- Carries one electrical unit on the welded frame of an outdoor animated figure, and gives it an earth point.
- Datum: middle of the shelf, x along the unit's fixing lugs.
- The same shelf must take any of three units. Each has two M5 clearance holes at x = ±85 mm, y = 0, in lugs 4 mm thick and 40 mm wide that reach x = ±94.
- The largest unit stands on 140 × 100 mm and weighs 1.5 kg.
- Earth: an M5 ring terminal, 10 mm across, clear of the unit and its lugs, with its wire leaving toward −y.
- Below it is either a 40 mm wide steel box running along y, or a 50 mm wide one running along x. Both pass under the middle, and the shelf is fixed to them for good.
- On the second box, the fixing points lie over the steel, so nothing can be reached from below.
- Damp air, slow movement.
- 60 a year.

Since a box may lie right under the fixing holes, nuts are out and the shelf itself has to hold the threads. That sets the thickness. In 6 mm plate, an M5×10 screw through a 1 mm washer and the 4 mm lug finds 5 mm of thread and still ends above the box.

The plate is 200 × 120 mm, which leaves 6 mm beyond the lugs at each end and 10 mm beside the largest unit. The third M5 hole is the earth point, at x = 85, y = −42. There the ring terminal clears both the unit's side at x = 70 and the lug's edge at y = −20.

Mild steel S235 welds to the frame and carries 1.5 kg easily. Laser cutting gives outline and tapping holes in one go, and the corners are rounded to 5 mm. The plate is then tapped, deburred and painted with the frame, with the earth point masked and the two fixing threads plugged.

CAD program (CadQuery, mm):

```python
"""Shelf."""

import cadquery as cq

SHELF = (200, 120)
SHELF_T = 6
SHELF_HOLES = 170
EARTH_STUD = (85, -42)

thick = SHELF_T
corner = 5
holes = {5: [(-SHELF_HOLES / 2, 0), (SHELF_HOLES / 2, 0), EARTH_STUD]}

piece = (
    cq.Workplane("XY")
    .box(*SHELF, thick, centered=(True, True, False))
    .edges("|Z")
    .fillet(corner)
)
for d, places in holes.items():
    piece = piece.cut(cq.Workplane("XY").pushPoints(places).circle(d / 2).extrude(thick))

result = piece
```
